The mop roller of a cleaning robot hangs between two identical parts, one at each end. Take the roller's axis as datum; the floor is 22 mm below it. Above, the mop's hood has an upright ear 23 mm wide that ends 40 mm over the axis. Its two M3 fixing points are 35.5 mm over the axis, 5 mm to either side of it. Below, the roller's bearing stub is held by two M3 screws, 6.5 mm to either side of the axis on a level line. At the driven end the motor's lead leaves along the axis, in a grommet made for a 5 mm hole.

A stalled motor twists the part with 2 N m. Dirty water runs over it all day. Staff take one end off daily to wash the roller. Keep 8 mm clear of the floor. Yearly need: 2,000.

A flat plate does the whole job, since ear and stub end in the same plane. It is laser cut from 2 mm stainless 304, because it stands in the mop's water, and tumbled so that the edges are safe for the hands that remove it each day.

It is 23 mm wide, like the ear. The top stops 0.2 mm below the ear's end, and the bottom 11.5 mm under the axis, which leaves 10.5 mm to the floor. The lower corners have an 11 mm radius.

The 2 N m twist becomes 2,000 / 10 = 200 N at each upper fixing point, or 200 / (3 × 2) = 33 MPa on the hole's edge. Across the upper holes the plate bends at about 14 MPa.

Upper holes are 3.2 mm, to place the plate closely; the stub's are 3.4 mm. The 5 mm hole in the middle takes the lead's grommet. At the idle end a plug closes it, so one shape serves both ends.

The model, in CadQuery:

```python
"""Mop end plate."""

import cadquery as cq

BRACKET_T = 2
MOP_Y = 80
MOP_D = 44
HOOD_EAR = 11.5
HOOD_EAR_TOP = 62
STUB_SCREW_R = 6.5
SIDES = (-1, 1)

MOP_Z = MOP_D / 2
END_SCREWS = [(MOP_Y + s * 5, HOOD_EAR_TOP - 4.5) for s in SIDES]
STUB_SCREWS = [(MOP_Y + s * STUB_SCREW_R, MOP_Z) for s in SIDES]


def make_mop_end_plate():
    """It hangs on a stud and a screw. The roller's axis runs along x, through y = 80 and z = 22; the floor is z = 0."""
    low, top = MOP_Z - 11.5, HOOD_EAR_TOP - 0.2
    return (
        cq.Workplane("XY", origin=(0, MOP_Y, (low + top) / 2))
        .box(BRACKET_T, 2 * HOOD_EAR, top - low)
        .edges("|X and <Z").fillet(11)
        .edges("|X and >Z").fillet(2)
        .faces(">X").workplane(origin=(0, 0, 0))
        .pushPoints(END_SCREWS).hole(3.2)
        .pushPoints(STUB_SCREWS).hole(3.4)
        .pushPoints([(MOP_Y, MOP_Z)]).hole(5)
    )


result = make_mop_end_plate()
```
